A hand crank sets the hip width of a walking exoskeleton by turning an M8 x 1.25 rod inside a sliding tube. We need the nut for that rod, and the same piece has to lock the setting.

Requirements, measured from the tube's axis:
- It runs inside a bore of 29.3 mm, past a lengthwise slot 12 mm wide in the tube's wall.
- The M6 stud of a cam lever comes in square to the axis through that slot. Its tip stops 7 mm from the axis. Closing the lever must pull the nut against the inside of the tube and so clamp the tube.
- A key fills the slot above the nut, down to 14.6 mm from the axis. The nut must pass under it. The key slides freely in the slot and can rise 1.2 mm before it meets the lever.
- The leg is supported while the width is set, so the rod carries only friction. Travel is 50 mm.
- 120 a year, used indoors.

One piece does both jobs if it nearly fills the tube: a plain cylinder with the M8 thread along its axis and an M6 thread from the side. At 29.15 mm across it has 0.15 mm of play in the bore. It slides freely, passes just under the key, and needs to move very little before it bears on the wall either side of the slot. That move is about 0.08 mm from the middle of the bore, more than the gap under the key, so the nut lifts the key a few hundredths on the way. The key must stay loose, or it would take the lever's pull instead of the tube.

The stud has about 7.6 mm of thread between the nut's surface and its tip, over one diameter. For that in aluminium I take 7075-T6, left bare. The side hole runs into the M8 bore, but the stud's tip stays 3 mm clear of the rod.

The nut is 16 mm long, which leaves 5 mm of metal on each side of the cross hole. Chamfers of 1 mm lead it into the tube. It's turned from bar, then cross-drilled and tapped in a jig.

The part in build123d (millimetres):

```python
"""Width nut. The lever draws it against the inside of the tube"""

from build123d import *

CUT = Mode.SUBTRACT
CENTRE = [(0, 0)]
NUT_WAY = (29.3, -70)  # bored where the nut runs: diameter and end
WIDTH_NUT_D = NUT_WAY[0] - 0.15


def turned(*profile, mode=Mode.ADD):
    """Revolves a profile of (radius, z) about Z."""
    with BuildSketch(Plane.XZ) as section:
        Polygon(*profile, align=None)
    revolve(section.sketch, Axis.Z, mode=mode)


def posts(points, d, z0, z1, plane=Plane.XY, mode=Mode.ADD):
    with BuildSketch(plane.offset(z0)) as spots:
        with Locations(*points):
            Circle(d / 2)
    extrude(spots.sketch, z1 - z0, dir=plane.z_dir, mode=mode)


def holes(points, d, z0, z1, plane=Plane.XY):
    posts(points, d, z0, z1, plane, CUT)


r = WIDTH_NUT_D / 2
with BuildPart() as nut:
    turned((4, -8), (r - 1, -8), (r, -7), (r, 7), (r - 1, 8), (4, 8))
    holes(CENTRE, 6, -r, 0, Plane.XZ)

result = nut.part
```
